- Job: walls round a drone's flight electronics, between a flat deck below and a flat lid with a gasket above.
- Datum: centre of the case on the deck; X to the rear, mm.
- Deck and lid each have M3 clearance holes at (±79, ±38).
- Inside, a sprung plate of 144 × 68, corner radius 5, carries the boards. It needs at least 4 of free room all round.
- Leads over the boards reach 46 above the deck, and 5 mm looms bend upward from there to leave through the lid.
- A parachute canister, 187 in diameter, stands upright at (91, 142.5).
- Drizzle, sun and vibration; opened for service.
- 100 a year.

At 100 a year a mould for one box doesn't pay, so the case is printed from nylon powder. PA12 is tough enough for vibration, and printing needs no draft, so the walls stand square to deck and lid.

It is a ring open at both ends, 172 × 90 mm outside with 2 mm walls. The sprung plate has 12 mm at its ends and 9 mm at its sides. Toward the canister, the rounded corner, 8 mm in radius, clears it by nearly 5 mm.

The height of 61 mm leaves 15 mm above the leads for the looms to turn out.

Four columns of 11 mm merge into the corners and run the full height. Each has a 4 mm hole, 7 mm deep, at both ends for a brass M3 insert, since threads cut in nylon would wear with service. The columns stay 4.5 mm from the plate's rounded corners.

CAD program (build123d, mm):

```python
"""Avionics case."""

from build123d import *

CASE, CASE_WALL, CASE_R, CASE_SCREWS, CASE_BOSS_D = (172, 90, 61), 2, 8, (158, 76), 11
INSERT = (4, 4)
CUT = Mode.SUBTRACT


def corners(size):
    return [(x * size[0] / 2, y * size[1] / 2) for x in (-1, 1) for y in (-1, 1)]


with BuildPart() as case:
    with BuildSketch():
        RectangleRounded(*CASE[:2], CASE_R)
        RectangleRounded(CASE[0] - 2 * CASE_WALL, CASE[1] - 2 * CASE_WALL, CASE_R - CASE_WALL, mode=CUT)
        with Locations(*corners(CASE_SCREWS)):
            Circle(CASE_BOSS_D / 2)
    extrude(amount=CASE[2])
    with Locations(*[(u, v, z) for u, v in corners(CASE_SCREWS) for z in (0, CASE[2])]):
        Cylinder(INSERT[0] / 2, 2 * (INSERT[1] + 3), mode=CUT)

result = case.part
```
